This part carries a whole robot arm and takes in its supply cable. Heights are from the mounting face, angles from the supply connector.

- Mounting: four M8 screws at 45°, 135°, 225° and 315° and two 8 mm dowels at ±90°, all at 70 mm radius. The screws are driven from above.
- First joint: 120 mm across, its face at 40 mm. Its socket, 104.5 mm bore and 16 mm deep, comes down over this part. Twelve radial M4 screws, evenly spaced from 15°, enter 11.25 mm above that face. A pocket for a 3 mm dowel lies at 47.6 mm radius, 180°.
- Connector: a 21 mm hole at height 21 mm and two M3 screws 30 mm apart, on a flat upright face.
- Inside: a loop of wire 65 mm across and a 30 mm plug, reachable from below.
- 200 N m of tilt and of twist; IP54.
- 300 a year.

A hollow, flared shape at 300 a year suits a sand casting with one core, in A356, heat-treated to T6 for the sake of its threads and machined where it mates.

On top stands a spigot, 15.5 mm high and 104.49 mm across, so close in its socket that the radial screws can clamp by friction. Its wall is 9.2 mm thick and holds their threads.

The flank flares to 158 mm at the base. Four pockets cut into it give the M8 screws a way in from above, onto 10 mm of metal. With 200 N m of tilt the most loaded screw carries about 860 N.

The inner room is 104 mm across and reaches 33 mm up, enough for the wire loop. A recess below takes a cover and its seal. A boss gives the connector its flat face, 82 mm out, with side walls of 8.3 mm at the M3 threads. A second boss opposite is left undrilled.

The model, in build123d:

```python
"""Foot."""

import math
from collections import namedtuple
from types import SimpleNamespace
from build123d import *

SHOULDER_HEIGHT = 120.15  # mounting face to J2
SHOULDER_OFFSET = 144.15  # J1 to the middle of the upper arm
WRIST_OFFSET = 113.5  # forearm to J5, and J4 to J6
LARGE = SimpleNamespace(
    name="Large",
    r=60, belly=63, top=78, edge=8, seam=53, slant=8.5, cap_wall=2.5, panel=46,  # drum and cap
    out=SHOULDER_OFFSET - 64, port=64, ring=5.5, band=11.5, seat=58,  # coupling: faces, bright ring, and a rubber band as wide as a countersink needs
    socket=52.25, neck=43, depth=16, seam_screws=12, m=4, seam_screw=12,  # its spigot and radial screws
    room=57.5, port_room=55.5, port_wall=6, bulkhead=(12, 22), sleeve=47, sleeve_end=25, lug=10,  # cored housing
    unit=55, unit_top=44, unit_circle=51, unit_screw=30, screws=12, first_screw=0,  # reducer size 25
    spline=43, spline_face=56, spline_circle=38.5, flange_screws=16, flange_screw=12, pitch=31, race=46,  # its output side
    output_seal=(100, 112, 6), shaft_seal=(30, 37, 4),  # lip seals: shaft, bore and width
    stator=42.5, air_gap=26, stack=(-15, 5), winding=5,  # motor
    bearing=("6806", 30, 42, 7), shoulder=16.75, lip=18.5, shaft_end=13.5, flat=1.2, shaft_bore=10,  # motor shaft
    tube_bearing=("6703", 17, 23, 4), tube=9.5, tube_seat=9, tube_bore=6.5, nut=(16, 0.75, 19),  # cable tube, and its nut: thread, pitch and flats
    plate=5, plate_circle=48, plate_screw=12, recess=42, disc=55, notch=48, notches=dict(port=19, motor=11, encoder=5.5),  # rear plate
    star_face=33.5, barrel=16, barrel_flat=15, brake_ring=21, tooth=(3, 30), pin_circle=28,  # brake; a tooth's tip, and the radius of its flanks
    slip_spring=(3, 5.5, 185), slip_nut=2.5,  # its clutch: the spring's fitted and free height and newtons; the nut's height
    code=(15, 20), window=21, pillar_circle=51, pillar_m=3, pillars=((5, 8), (24, 5)), pillar_flats=5.5, cap_screw=10, finger=8, pad=(22, 36, 22),  # rear stack
    way=52, power_d=2.1, phase_d=2, plugs=dict(port=35, tube=17, motor=39, thermistor=44, encoder=42, brake=30), clamp_angle=180, cushion=4,  # wiring
    kinds=dict(port="harness", tube="harness", motor="motor"),
    size=25, motor="85 x 20, 48 V, 3000 rpm, 1.6 N m, peak 2.7 N m", rated=120, peak=200, grams=(105, 230, 160, 380, 480, 580, 180),
)
SMALL = SimpleNamespace(
    name="Small",
    r=40.5, belly=41.5, top=57, edge=5, seam=39, slant=11, cap_wall=2, panel=29,
    out=68, port=WRIST_OFFSET - 68, ring=4, band=9, seat=39,
    socket=34.25, neck=27, depth=12, seam_screws=16, m=3, seam_screw=10,
    room=37.5, port_room=36.5, port_wall=4, bulkhead=(16, 24), sleeve=28.5, sleeve_end=12, lug=8,
    unit=37, unit_top=41, unit_circle=34, unit_screw=25, screws=8, first_screw=22.5,  # the stock gear set of size 17, ordered with a flange of 74 in place of the usual 80
    spline=30, spline_face=50, spline_circle=27, flange_screws=8, flange_screw=10, pitch=21.5, race=28.5,
    output_seal=(65, 75, 5), shaft_seal=(17, 23, 3),
    stator=25, air_gap=15, stack=(-3, 11), winding=4,
    bearing=("6803", 17, 26, 5), shoulder=9.75, lip=11, shaft_end=7.75, flat=0.6, shaft_bore=6,
    tube_bearing=("6700", 10, 15, 4), tube=5.5, tube_seat=5, tube_bore=4, nut=(10, 0.5, 12),
    plate=4.5, plate_circle=29.5, plate_screw=10, recess=25, disc=36, notch=29.5, notches=dict(port=14, motor=11, encoder=5.5),
    star_face=18, barrel=10, barrel_flat=9.2, brake_ring=13.5, tooth=(2.5, 20), pin_circle=19.5,
    slip_spring=(2, 4, 70), slip_nut=2,
    code=(10.5, 14), window=15, pillar_circle=32.5, pillar_m=2.5, pillars=((5, 8), (20, 5)), pillar_flats=4.5, cap_screw=8, finger=6, pad=(15, 21, 15),
    way=33, power_d=1.5, phase_d=1.4, plugs=dict(port=20, tube=15, motor=23.5, thermistor=26, encoder=23, brake=22, light=18), clamp_angle=90, cushion=3,
    kinds=dict(port="small harness", tube="small harness", motor="small motor"),
    size=17, motor="50 x 14, 48 V, 3000 rpm, 0.5 N m, peak 0.8 N m", rated=35, peak=54, grams=(52, 85, 55, 173, 107, 130, 42),
)
COUPLING_FIT = 0.005  # on the radius, H6/g7: so close that the radial screws draw the socket onto the spigot, and friction carries the load
SQUEEZED = 0.82
CORD = 1.5
LEAD = 0.5  # lead-in chamfer
RUN = 0.3  # gap between a flange and its housing
DOWEL, DOWEL_LENGTH, DOWEL_PROUD = 3, 8, 3
GASKET_GAP = 2
WAVE_SPRING = 1  # fitted height
SEAL_STOP = 1
SEAL_BOSS = 4
WINDING_GAP = 1.2  # from the end turns to the rear plate
SUPPORT = 3
BOARD = 1.6
STAR = 1.5
STAR_GAP = 0.5
LINING, PRELOAD_RING, HUB_FLANGE, HUB_NOSE = 0.5, 1, 1.7, 1.3
CODE_RING, CODE_HUB, NUT = 2, 2, 2.5  # output code ring: height of its track and of its hub, and the nut that clamps it
CLAMP_BORE = 6.4
CLAMP_THICK = 1
for j in (LARGE, SMALL):
    j.end = j.out - j.ring - j.band - RUN  # housing's front face
    j.land, j.bore = j.output_seal[0] / 2, j.output_seal[1] / 2
    j.spigot, j.spigot_r = j.depth - 0.5, j.socket - COUPLING_FIT
    j.floor = j.out - j.depth  # bottom of the flange's socket
    j.screw_line = j.ring + j.band / 2  # radial screws, from the coupling's face
    j.dowel_circle = (j.socket + j.neck) / 2
    j.seal_face = j.unit_top + j.m + 2  # the output seal stands clear of the reducer's screws
    j.shaft_seal_face = j.bulkhead[0] + j.bearing[3] + WAVE_SPRING + SEAL_STOP
    j.boss = (j.shaft_seal[1] / 2 + SEAL_BOSS, j.shaft_seal_face + j.shaft_seal[2])  # round the shaft seal: radius and top
    j.rebate = j.spigot_r + SQUEEZED * CORD
    j.wave = (j.unit_top, j.spline_face - 2)  # wave generator's seat
    j.web = j.winding - j.stack[0] + WINDING_GAP  # rear plate's face over the winding
    j.rear_bearing = 2 - j.stack[0]
    j.hub_foot = j.rear_bearing + j.bearing[3]
    j.well_floor = j.hub_foot + 1.5
    j.bush_top = j.star_face - STAR_GAP
    j.preload_face = j.star_face - LINING - PRELOAD_RING
    j.spring_foot = j.preload_face - j.slip_spring[0]
    j.hub_flange = j.star_face + STAR + LINING
    j.hub_end = j.hub_flange + HUB_FLANGE + HUB_NOSE
    j.hub_nose = j.code[0] + 0.5
    j.steady = j.hub_end - j.tube_bearing[3]  # the tube's shoulder, on which its bearing stands
    j.shaft_rear = j.steady - WAVE_SPRING + 0.2  # step in the hub's bore; the shaft ends 0.2 short of it
    j.code_face = j.hub_end + CODE_RING
    j.code_hub = j.tube_bearing[1] / 2 + 2.5
    j.nut_face = j.code_face + CODE_HUB
    j.tube_rear = j.nut_face + NUT
    j.thread_end = j.nut_face - j.nut[1] / 2
    j.deck = j.code_face + 0.5  # top of the support plate
    j.support = j.deck - SUPPORT
    j.clamp_circle, j.clamp_level = j.tube_seat + 4, j.floor + CLAMP_THICK + CLAMP_BORE / 2
    j.board = j.deck + j.pillars[0][0]
    j.retainer = j.board + BOARD + j.pillars[1][0]
    j.kinds.update(thermistor="pair", encoder="signal", brake="pair", light="signal")
FOOT_R, FOOT_RIM, BOLT_CIRCLE, BOLT_SEAT = 79, 4, 70, 10  # 4 x 9 and 2 x 8 H7 on a circle of 140
FOOT_HEIGHT = SHOULDER_HEIGHT - LARGE.out
FOOT_SLOPE = ((76, 11), (68.5, 20), (62.5, 30))
BOLT_ANGLES, BASE_DOWEL_ANGLES = (45, 135, 225, 315), (90, 270)
BOLT_POCKET = (61.5, 30, 6.5)  # inner radius, width, corner
DOWEL_POCKET, DOWEL_SEAT = (63.5, 13, 5.5), 15
BOSS_REACH, BOSS_WIDTH, BOSS_HEIGHT = 82, 44, 38
BOSS_WALL, BOSS_SIDE, BOSS_FLOOR = 7, 9, 9
FOOT_ROOM = 52
FOOT_ROOF = 33
COVER_R = 63
COVER_DEPTH = 5
COVER_CIRCLE = 58.5
COVER_LAND = 55.6  # rebate for the cover's gasket
COVER_ANGLES = (22.5, 112.5, 202.5, 292.5)
SOCKET_HEIGHT = 21
SOCKET_HOLE = 21
SOCKET_SCREWS = 30
PITCH = {2: 0.4, 2.5: 0.45, 3: 0.5, 4: 0.7, 6: 1, 8: 1.25}
CLEARANCE = {2: 2.4, 2.5: 2.9, 3: 3.4, 4: 4.5, 8: 9}
HEAD = {2: 3.8, 2.5: 4.5, 3: 5.5, 4: 7, 8: 13}  # ISO 4762
POINT = math.tan(math.radians(31))  # a 118 degree drill's point, over its radius
FLIP = Rot(180, 0, 0)
BOTTOM = (Align.CENTER, Align.CENTER, Align.MIN)


def frame(origin, z, x):
    return Location(Plane(origin=origin, z_dir=z, x_dir=x))


def spaced(count, first=0):
    return [first + k * 360 / count for k in range(count)]


def axial(r, angles, z, up=True):
    """Places on a circle, looking along +z or -z."""
    return [Rot(0, 0, a) * Pos(r, 0, z) * (Location() if up else FLIP) for a in angles]


def radial(r, angles, z):
    """Places on a circle, looking outward."""
    return [Rot(0, 0, a) * Pos(r, 0, z) * Rot(0, 90, 0) for a in angles]


def chamfered(points):
    """Corners (r, z), or (r, z, chamfer), as plain corners."""
    plain = []
    for k, p in enumerate(points):
        here = Vector(p[:2])
        sides = (points[k - 1], points[(k + 1) % len(points)]) if len(p) > 2 else ()
        plain += [here + (Vector(q[:2]) - here).normalized() * p[2] for q in sides] or [here]
    return [(round(p.X, 4), round(p.Y, 4)) for p in plain]


def section(points):
    """Half section of a turned piece, with its chamfers."""
    with BuildSketch(Plane.XZ, mode=Mode.PRIVATE) as sketch:
        Polygon(*chamfered(points), align=None)
    return sketch.sketch


def blended(points):
    """Half section of a cast or moulded piece: corners (r, z), or (r, z, radius)."""
    with BuildSketch(Plane.XZ, mode=Mode.PRIVATE) as sketch:
        Polygon(*[p[:2] for p in points], align=None)
        for p in points:
            if len(p) > 2:
                fillet(sketch.vertices().sort_by_distance(p[:2])[0], p[2])
    return sketch.sketch


Holes = namedtuple("Holes", "places d depth tap ream sink counter pitch", defaults=(0, False, 0, None, 0))


def tapped(places, m, length, pitch=0):
    return Holes(places, m, length + 2 * (pitch or PITCH[m]), tap=length, pitch=pitch)


def tapped_through(places, m, wall, pitch=0):
    return tapped(places, m, wall + 3 * (pitch or PITCH[m]), pitch)


def cleared(places, m, depth, counter=0):
    return Holes(places, CLEARANCE[m], depth, counter=(HEAD[m] + 0.5, counter) if counter else None)


def reamed(places, d, depth):
    return Holes(places, d, depth, ream=True)


def dowel_seat(places, under=0):
    return reamed(places, DOWEL - under, DOWEL_LENGTH - DOWEL_PROUD + 1)


def drill(*sets):
    """Cuts sets of holes from the part that is being built."""
    cutters = []
    for h in sets:
        core = (h.d - (h.pitch or PITCH[h.d])) / 2 if h.tap else h.d / 2
        if h.counter:
            mouth = [(h.counter[0] / 2, 0.5), (h.counter[0] / 2, -h.counter[1]), (core, -h.counter[1])]
        elif h.sink:
            mouth = [(h.sink / 2, 0.5), (h.sink / 2, 0), (core, core - h.sink / 2)]
        elif h.tap:
            mouth = [(h.d / 2, 0.5), (h.d / 2, -h.tap), (core, -h.tap)]
        else:
            mouth = [(core, 0.5)]
        cutter = Solid.revolve(section([(0, 0.5), *mouth, (core, -h.depth), (0, -h.depth - core * POINT)]).face(), 360, Axis.Z)
        cutters += [place * Rot(0, 0, 60) * cutter for place in h.places]
    add(cutters, mode=Mode.SUBTRACT)


def seam_angles(j):
    return spaced(j.seam_screws, 180 / j.seam_screws)


def spigot_section(j):
    return section([(0, 1), (j.spigot_r, 1), (j.spigot_r, -j.spigot, LEAD), (0, -j.spigot)])


def spigot_holes(j, seam):
    return (tapped_through([seam * p for p in radial(j.socket, seam_angles(j), -j.screw_line)], j.m, j.socket - j.neck),
            dowel_seat([seam * p for p in axial(j.dowel_circle, [0], -j.spigot, up=False)]))


def pair(place, spacing, z=0):
    return [place * Pos(0, side * spacing / 2, z) for side in (-1, 1)]


FOOT_SEAM = frame((0, 0, FOOT_HEIGHT), (0, 0, -1), (-1, 0, 0))
SOCKET_PLACE = frame((BOSS_REACH, 0, SOCKET_HEIGHT), (1, 0, 0), (0, 0, 1))


def foot_body(stock=0):
    """The flared foot with its two bosses."""
    lean = math.tan(math.radians(2))
    with BuildPart() as part:
        with BuildSketch(Plane.XZ):
            with BuildLine():
                Spline((FOOT_R - FOOT_RIM * lean, FOOT_RIM), *FOOT_SLOPE, (LARGE.r, FOOT_HEIGHT), tangents=[(-0.1, 1), (-0.08, 1)])
                Polyline((LARGE.r, FOOT_HEIGHT), *[(LARGE.r - stock * lean, FOOT_HEIGHT + stock)] * bool(stock), (0, FOOT_HEIGHT + stock), (0, -stock),
                         (FOOT_R + stock * lean, -stock), (FOOT_R - FOOT_RIM * lean, FOOT_RIM))
            make_face()
        revolve(axis=Axis.Z)
        with BuildPart():
            with BuildSketch(Plane.YZ):
                with Locations((0, -stock)):
                    Trapezoid(BOSS_WIDTH + 2 * stock * lean, BOSS_HEIGHT + stock, 88, align=(Align.CENTER, Align.MIN))
                fillet(vertices().group_by(Axis.Y)[-1], 2)
            extrude(amount=BOSS_REACH + 2 * stock, both=True)
    return part.part


def foot_room(past=0):
    """The cored room in the foot and its bosses"""
    top = FOOT_HEIGHT + LARGE.depth + past
    with BuildPart() as part:
        revolve(blended([(0, -past), (FOOT_ROOM, -past), (FOOT_ROOM - 1, FOOT_ROOF, 4), (LARGE.neck, FOOT_ROOF, 2), (LARGE.neck, top), (0, top)]), Axis.Z)
        with BuildPart() as lobes:
            with Locations((0, 0, BOSS_FLOOR)):
                Box(2 * (BOSS_REACH - BOSS_WALL), BOSS_WIDTH - 2 * BOSS_SIDE, FOOT_ROOF - 0.5 - BOSS_FLOOR, align=BOTTOM)
            fillet(lobes.edges(), 3)
    return part.part


def foot_holes():
    return dict(under=(cleared(axial(BOLT_CIRCLE, BOLT_ANGLES, 0, up=False), 8, BOLT_SEAT + 0.5), reamed(axial(BOLT_CIRCLE, BASE_DOWEL_ANGLES, 0, up=False), 8, DOWEL_SEAT + 1),
                       tapped(axial(COVER_CIRCLE, COVER_ANGLES, COVER_DEPTH, up=False), 3, 8)),
                boss=(Holes([SOCKET_PLACE], SOCKET_HOLE, BOSS_WALL + 4), tapped(pair(SOCKET_PLACE, SOCKET_SCREWS), 3, 7)),
                spigot=spigot_holes(LARGE, FOOT_SEAM))


with BuildPart() as part:
    add(foot_body())
    revolve(FOOT_SEAM * spigot_section(LARGE), Axis.Z)
    add(foot_room(), mode=Mode.SUBTRACT)
    Cylinder(COVER_R, COVER_DEPTH, align=BOTTOM, mode=Mode.SUBTRACT)
    Cylinder(COVER_LAND, COVER_DEPTH + GASKET_GAP, align=BOTTOM, mode=Mode.SUBTRACT)
    for (inner, width, corner), angles, seat in ((BOLT_POCKET, BOLT_ANGLES, BOLT_SEAT), (DOWEL_POCKET, BASE_DOWEL_ANGLES, DOWEL_SEAT)):
        with BuildSketch(Plane.XY.offset(seat)):
            with Locations(axial(inner + 20, angles, 0)):
                RectangleRounded(40, width, corner)
        extrude(amount=FOOT_HEIGHT, mode=Mode.SUBTRACT)
    drill(*sum(foot_holes().values(), ()))

result = part.part
```
